Upper half of a drone's slide-in battery case. Its rear end stays visible and completes the hull's tail. Datum in mm: x from the centre plane, y rearward, z from the case's underside.

- The case runs in a channel 23.7 wide at the bottom, with sides leaning in 1 degree and a roof at z 10.7. Its nose is at y -14.
- Lower half: a rim at z 1.25, on which the lid is joined for good as far back as y 33.6.
- Contents: a cell 20 x 36.5, top at z 8.75, from y 0.1; a charging board 20.6 x 11.4, centred at y -7, top at z 3.3.
- Openings: connector 9 wide, top at z 8.9, in the nose; USB socket 8.2 x 3.1 on the board, at +x.
- Two hull ribs at x ±14.8 stop the case at y 31; 18 N in a dropped parcel.
- Under the tail a latch tongue, 13 wide and 1.25 thick, needs 0.9 of lift but should not be bent much further.
- 200,000 a year.

The lid is guide, stop and visible tail in one, and a lithium cell lies under it, so it is a closed ABS shell with 1 mm walls. ABS welds well by ultrasound, and the lower edge is stepped to stand flat on the rim.

The wings, which reach out to x ±17.2, would be about 3 mm thick at the foot and 1.7 mm at the top if they were solid. They would leave sink marks on the visible tail and slow the cooling. So they are hollowed to 1 mm walls, from below and from the front, which the hull hides, with the lugs carried on to the back wall as webs, 0.45 mm thick at the foot and 0.65 mm at the top. The core forms these rooms without slides. Its steel outside each web is slim, about 1 mm at the foot and 0.6 mm at the tip; it leans on the other half of the mould in front, and is made as an insert that can be exchanged. Near the top, where the wings join the tail, up to 1.9 mm of plastic remains in the corner, and a slight sink mark is still possible there. So it is along the lower edge, where the tail's flanks and the wings' backs flare to about 2 mm; 2 mm higher they are down to 1 mm.

The sides lean in 1 degree with the channel, which is also the draft for the mould. The nose has its corners cut by 1.2 mm and its top edge bevelled, so that it finds the channel. Over the cell there is 0.85 mm of room.

Two lugs, 1.2 mm thick, stand out at x ±14.8 with their faces at y 31. They take the 18 N before the connector does. The 9 N on each, 2.8 mm out from the wing's root, bends the 1 mm back wall to about 16 MPa over the lug's height of 9.6 mm; ABS bears some 40 MPa.

Three notches are open at the lower edge, so the core forms them without slides: connector, USB socket and latch. The latch's notch is 2.5 mm high over a tongue of 1.25 mm, and so ends the lift at 1.25 mm. Short ribs stop 0.1 mm over the charging board and keep clear of it during welding.

CAD program (CadQuery, mm):

```python
"""Battery lid. The case's underside lies at z = 22.1 here; x and y are those of the brief."""

import math
import cadquery as cq

THIN = 1.0  # walls
RIB = 1.2  # thickness of the two lugs
RIB_DRAFT = 0.5
ROOF = [(-62, 40.9, 15, 40.5, 0.1), (-46, 43.8, 16, 42.5, 0.24), (-30, 45.1, 16, 43.8, 0.35), (-14, 44.9, 15.3, 43.5, 0.37),
        (2, 43.7, 13.8, 42.4, 0.42), (18, 41.6, 12.3, 40.6, 0.38), (34, 38.7, 10, 37.9, 0.38), (51, 35.2, 8.4, 34.7, 0.4)]
SIDE_SEAM_Z = 26.7
SHELF_Z = 22
STOP_X, STOP_Y = 14.8, 31  # two lugs on the battery's tail stop on the hull's two ribs
PACK_W, PACK_Y, PACK_Z, PACK_TOP = 23.4, -14, SHELF_Z + 0.1, 32.7
PACK_FLOOR, PACK_CHAMFER = PACK_Z + 1.25, (1.2, 0.7)  # top of the base and its latch; lead-ins at the nose's corners and top
WELD_END = 33.6
PACK_BLEND = [(0, 0.9), (0.7, 0.3), (2, 0)]  # height and spread of the hollow by which the tail runs out on the deck
PACK_TAIL = [[(9.8, 35.75), (17.2, 32), (16.8, 35.4), (11.9, 38.2), (10.2, 49.6)], [(9.8, 35.9), (16.7, 32.4), (16.4, 34), (11.2, 36.8), (8.2, 48)]]  # low and high
LATCH_W = 13
CHARGER_Y = -7
CHARGER_Z = 24.4
USB_W, USB_H = 8.2, 3.1  # window for a micro USB socket
BLADES_W = 9
BOARD_T = 1


def tan(degrees):
    return math.tan(math.radians(degrees))


def both(half):
    """A whole outline from its half on +x."""
    return [*half, *[(-p[0], *p[1:]) for p in reversed(half) if p[0]]]


def inset(points, by):
    """The outline that runs parallel inside another, seen from above."""
    flat = [cq.Vector(p[0], p[1], 0) for p in points]
    sense = math.copysign(1, sum(a.cross(b).z for a, b in zip(flat, flat[1:] + flat[:1])))
    inward = [cq.Vector(0, 0, sense).cross(b - a).normalized() for a, b in zip(flat[-1:] + flat, flat)]
    moved = [p + (m + n) * (by / (1 + m.dot(n))) for p, m, n in zip(flat, inward, inward[1:] + inward[:1])]
    return [(q.x, q.y, *p[2:]) for p, q in zip(points, moved)]


def level(points, z):
    return [(p[0], p[1], z) for p in points]


def faceted(*rings):
    """A solid with straight sides from each ring of corners to the next."""
    wires = [cq.Wire.makePolygon(ring, close=True) for ring in rings]
    return cq.Workplane(obj=cq.Solid.makeLoft(wires, True))


def prism(points, z0, z1, draft=0.0, at=None):
    """An outline, true at height `at`, that narrows upward by the draft (downward, if that is negative)."""
    at = z0 if at is None else at
    return faceted(*[level(inset(points, (z - at) * tan(draft)), z) for z in (z0, z1)])


def block(x0, x1, y0, y1, z0, z1, draft=0.0, at=None):
    return prism([(x0, y0), (x1, y0), (x1, y1), (x0, y1)], z0, z1, draft, at)


def under_roof(drop=0.0):
    """All that lies under the crowned and bevelled roof."""
    sections = []
    for y, crown, x, z, fall in ROOF:
        crease, edge = z - drop, z - drop - fall * (30 - x)
        section = (
            cq.Workplane("XZ", origin=(0, y, 0))
            .moveTo(-x, crease)
            .threePointArc((0, crown - drop), (x, crease))
            .lineTo(30, edge)
            .lineTo(30, 0)
            .lineTo(-30, 0)
            .lineTo(-30, edge)
            .close()
        )
        sections.append(section.val())
    return cq.Workplane(obj=cq.Solid.makeLoft(sections))


def pack_outline(end):
    corner, _ = PACK_CHAMFER
    return both([(PACK_W / 2 - corner, PACK_Y), (PACK_W / 2, PACK_Y + corner), (PACK_W / 2, end)])


def tail_ring(z, out=0.0):
    """The outline of the battery's tail at that height, with its flanks and the backs of its wings moved out by so much."""
    share, ways = (z - PACK_Z) / (40 - PACK_Z), ((0, 0), (0, 0), (0, 1), (1, 1), (1, 0))
    return both([(x0 + (x1 - x0) * share + out * u, y0 + (y1 - y0) * share + out * v, z) for (x0, y0), (x1, y1), (u, v) in zip(*PACK_TAIL, ways)])


def pack(wall=0.0):
    """The battery's case with the tail; with a wall, its room, which is open below."""
    if wall:
        tail = faceted(*[level(inset(both([(half[3][0] + 0.25, half[0][1]), half[4]]), wall), z) for half, z in zip(PACK_TAIL, (PACK_Z, 40))])
    else:
        tail = faceted(*[tail_ring(PACK_Z + up, out) for up, out in PACK_BLEND], tail_ring(40))
    case = prism(inset(pack_outline(37.6 + wall if wall else 36.6), wall), PACK_Z, PACK_TOP - wall, 1)
    return tail.intersect(under_roof(wall * 1.08)).union(case)


def wing_rooms():
    """The room in the tail's two wings, open below and in front; a web behind each lug divides it."""
    ahead = (THIN + 0.3, THIN + 0.3, 0, 0)  # the front corners move out by more than the wall, which leaves that side open
    rooms = faceted(*[inset(both([(x, y - out, z) for (x, y, z), out in zip(tail_ring(height), ahead)]), THIN) for height in (PACK_Z - 1, 40)])
    case = block(-PACK_W / 2 - 0.3, PACK_W / 2 + 0.3, 25, 45, PACK_Z - 2, 45, -RIB_DRAFT, at=PACK_Z)  # the case between the wings
    web = block(STOP_X - 0.5, STOP_X + 0.1, 25, 45, PACK_Z - 2, 45, -RIB_DRAFT, at=PACK_TOP - 1)  # webs, off centre to leave the core more steel outside
    return rooms.intersect(under_roof(THIN * 1.08)).cut(case.add(web).add(web.mirror("YZ")))


def weld_step():
    """Inside the hull the lid's edge stands on the base's rim."""
    return block(-PACK_W / 2 - 0.5, PACK_W / 2 + 0.5, PACK_Y - 20, WELD_END, PACK_Z - 1, PACK_FLOOR, 1)


def pack_windows():
    """Notches for the connector, the USB socket and the latch; the last one keeps the latch from being bent too far."""
    top = CHARGER_Z + BOARD_T
    return (
        block(-BLADES_W / 2 - 0.1, BLADES_W / 2 + 0.1, PACK_Y - 1, PACK_Y + 2, PACK_Z - 1, top + 5.8, RIB_DRAFT, at=top + 5.8)
        .add(block(PACK_W / 2 - 2, PACK_W / 2 + 1, CHARGER_Y - USB_W / 2, CHARGER_Y + USB_W / 2, PACK_Z - 1, top + USB_H, RIB_DRAFT, at=top + USB_H))
        .add(block(-LATCH_W / 2 - 0.4, LATCH_W / 2 + 0.4, 46, 52, PACK_Z - 1, PACK_Z + 2.5, 1))
    )


_, brow = PACK_CHAMFER
stop = block(STOP_X - RIB / 2, STOP_X + RIB / 2, STOP_Y, 34.5, PACK_Z, PACK_TOP - 1, RIB_DRAFT, at=SIDE_SEAM_Z)
lead_in = (
    cq.Workplane("YZ")
    .polyline([(PACK_Y, PACK_TOP - brow - 0.2), (PACK_Y + brow + 0.2, PACK_TOP), (PACK_Y, PACK_TOP)])
    .close()
    .extrude(PACK_W, both=True)
)

lid = (
    pack()
    .union(stop.mirror("YZ", union=True))  # stops
    .cut(lead_in)
    .cut(pack(THIN).add(wing_rooms()).add(weld_step()).add(pack_windows()))
)
for y in (CHARGER_Y - 5.2, CHARGER_Y + 4.6):  # ribs over the charging board, which stay clear of it as the case is welded
    rib = block(PACK_W / 2 - 2.4, PACK_W / 2 - 0.6, y - 0.3, y + 0.6, CHARGER_Z + BOARD_T + 0.1, PACK_TOP - 0.5, -RIB_DRAFT)
    lid = lid.union(rib.mirror("YZ", union=True))

result = lid
```
